Where cables leave a robot's hollow link arm, a round opening of 216 mm is closed by two half covers that meet with a 0.2 mm gap across the middle. They are 256 mm across and held by six M6 screws on a 238 circle. In their centre a conduit clamp reaches through with an 80 mm spigot, which ends 3 mm below the covers. The joint must keep out wood dust and washing water, and shrug off traces of gear oil. Each robot has two such openings, so 3,000 seals are needed a year.

The gap between the half covers is the leak to worry about, so the seal cannot be just a ring on the rim. I make it a full disc of 256 mm that lies under both halves and bridges their joint.

Its centre hole has to grip the clamp's spigot, because water that comes through the joint is stopped only there. At 79.6 it would be just 0.4 mm smaller than the spigot, while a die-cut hole of this size in rubber varies by about 0.5 either way, so one of 80.1 would hang loose. I make the hole 77; even at 77.5 it is then 2.5 mm smaller than the spigot. A spigot pushed in from outside would only press the free rubber down ahead of it, so the clamp is screwed to both half covers first, and the hole is pulled over its spigot by hand before they go on the arm. The six screw holes are 6.6 and fall near the middle of the 20 mm wide rim.

NBR stands oil and water. The sheet is 1.5 mm thick and is squeezed to about 1.2. A steel-rule die cuts outline and holes in one stroke and costs little. There is no slit to leak, so the disc has to be threaded over the cable ends while the cables are laid.

CAD program (CadQuery, mm):

```python
"""Cover gasket."""

import cadquery as cq

CLEAR = {3: 3.4, 4: 4.5, 5: 5.5, 6: 6.6, 8: 9, 10: 11, 12: 13.5, 16: 17.5, 24: 26}

CONDUIT_CLAMP_SPIGOT = 80
COVER_D = 256
COVER_CIRCLE = 238
GASKET_THICK = 1.5

# bridges the joint of two link covers, and grips the clamp's spigot
result = (
    cq.Workplane("XY")
    .circle(COVER_D / 2)
    .circle((CONDUIT_CLAMP_SPIGOT - 3) / 2)
    .polarArray(COVER_CIRCLE / 2, 0, 360, 6)
    .circle(CLEAR[6] / 2)
    .extrude(GASKET_THICK)
)
```
